The video antenna of a small quadcopter screws onto a socket at the tail. This part holds the socket between the two decks. Positions are in mm from the middle of the four motors at floor level, y to the rear.

- Two standoffs, 5 mm across, at (±16.5, 34.2) from z = 10.5 to 32.5. The upper deck goes on afterwards.
- The antenna's axis leaves the outer face at y = 45.5, z = 26 and rises 28° to the rear.
- Socket: 6.35 mm barrel, put in from inside. Its 17 × 5.8 mm flange has M2 threads 12.2 mm apart, and 5 mm screws come from outside through wall and 2 mm flange.
- A capacitor 10 mm across stands at (0, 31.6), up to z = 29.1. The circuit board under it ends in a tab 20 mm wide, which reaches y = 37.6 and z = 16.6.
- Two 3.2 mm battery leads pass below, centred at z = 13.4 where y = 43. From there they climb, to z = 18 at y = 54.
- The antenna weighs 7.5 g; allow 4 g.
- 300 a year.

At 4 g the antenna pulls with only 0.3 N, so access and clearance set the shape. PA12 powder printing gives the sloping wall and two long sleeves in one piece, with no tool to pay for.

The sleeves have 5.3 mm bores and 1.65 mm walls. They are 21.7 mm high and end with the body at z = 32.2, 0.3 mm below the upper deck. The print can come out 0.3 mm too tall, and at the full 22 mm between the decks it would then hold the upper deck off the standoffs. The upper deck still traps the part, which can rise only by the gap that is left, so it needs no screws of its own.

The rear wall leans 28° to stand square to the antenna. It is 3 mm thick, which with the 2 mm flange uses the whole 5 mm screw. Its holes are 6.65 mm for the barrel and 2.4 mm for the screws.

Ahead of the wall the part is open over 21 mm of width, for the flange, the capacitor and the board's tab, which has 0.5 mm on each side. The body starts at z = 16.5, which is 1.5 mm above the battery leads at y = 43. The wall's foot lies further back, at y = 44.2 to 45.9, where the leads already climb, and there under 1 mm is left.

CAD program (FreeCAD, mm):

```python
"""Tail mount."""

from math import cos, radians, tan

import FreeCAD as App
import Part
from FreeCAD import Vector

GUARD_T = 3.5
ARM_T = 5
DECK_T = 2
STANDOFF_L = 22
ARM_TOP = GUARD_T + ARM_T
FLOOR = ARM_TOP + DECK_T  # top of the bottom plate
CEILING = FLOOR + STANDOFF_L  # underside of the top plate
PRINT_PLAY = 0.3
M2_PRINTED = 2.4
POST_X, POST_NOSE, POST_MID, POST_TAIL = 16.5, -55.2, -17, 34.2
STANDOFF_D = 5
SLEEVE_BORE = STANDOFF_D + PRINT_PLAY
SLEEVE_R = 4.3
MAST_Y, MAST_Z, MAST_TILT, TAIL_WALL, TAIL_LOW, TAIL_HALF = 45.5, 26, 28, 3, 16.5, 10.5
SMA_D = 6.35
SMA_SCREWS = 12.2
SIDES = (-1, 1)
POSTS = [(a * POST_X, y) for y in (POST_NOSE, POST_MID, POST_TAIL) for a in SIDES]


def symmetric(half):
    """A face from the corners (x, y) of its +x half."""
    points = [Vector(x, y, 0) for x, y in half] + [Vector(-x, y, 0) for x, y in reversed(half)]
    return Part.Face(Part.makePolygon(points + points[:1]))


def prism(corners, low, high):
    """The outline (y, z) drawn on the YZ plane, from low to high along x."""
    points = [Vector(low, y, z) for y, z in corners]
    return Part.Face(Part.makePolygon(points + points[:1])).extrude(Vector(high - low, 0, 0))


MAST = App.Placement(Vector(0, MAST_Y, MAST_Z), App.Rotation(Vector(1, 0, 0), MAST_TILT - 90))  # outer face of the tail mount; its z runs up the antenna

face = lambda z, sunk=0: (MAST_Y - (z - MAST_Z) * tan(radians(MAST_TILT)) - sunk / cos(radians(MAST_TILT)), z)
front, outer = POST_TAIL - 1, POST_X + SLEEVE_R - 0.5
top = CEILING - PRINT_PLAY  # so that a tall print doesn't hold the top plate off the standoffs

part = prism([(front, TAIL_LOW), (face(21.5)[0] - 2, TAIL_LOW), face(21.5), face(top), (front, top)], -outer, outer)

plan = symmetric([(outer, front), (outer, POST_TAIL + 3.5), (TAIL_HALF, face(21.5)[0] + 0.3)]).extrude(Vector(0, 0, CEILING))
corners = [e for e in plan.Edges if abs(e.CenterOfMass.y - (POST_TAIL + 3.5)) < 0.01]
part = part.common(plan.makeFillet(2, corners))

part = part.cut(prism([(front - 1, TAIL_LOW - 1), (face(22, TAIL_WALL)[0], TAIL_LOW - 1), face(22, TAIL_WALL), face(CEILING + 1, TAIL_WALL), (front - 1, CEILING + 1)], -TAIL_HALF, TAIL_HALF))

sleeves = [Part.makeCylinder(SLEEVE_R, top - FLOOR, Vector(x, y, FLOOR)) for x, y in POSTS[4:]]
bores = [Part.makeCylinder(SLEEVE_BORE / 2, STANDOFF_L, Vector(x, y, FLOOR)) for x, y in POSTS[4:]]
part = part.multiFuse(sleeves).removeSplitter().cut(bores)

depth = 2 * TAIL_WALL + 1
holes = [Part.makeCylinder((SMA_D + PRINT_PLAY) / 2, depth, Vector(0, 0, -depth / 2))]
holes += [Part.makeCylinder(M2_PRINTED / 2, depth, Vector(a * SMA_SCREWS / 2, 0, -depth / 2)) for a in SIDES]
part = part.cut([hole.transformed(MAST.toMatrix()) for hole in holes])

result = part.removeSplitter()
Part.show(result)
```
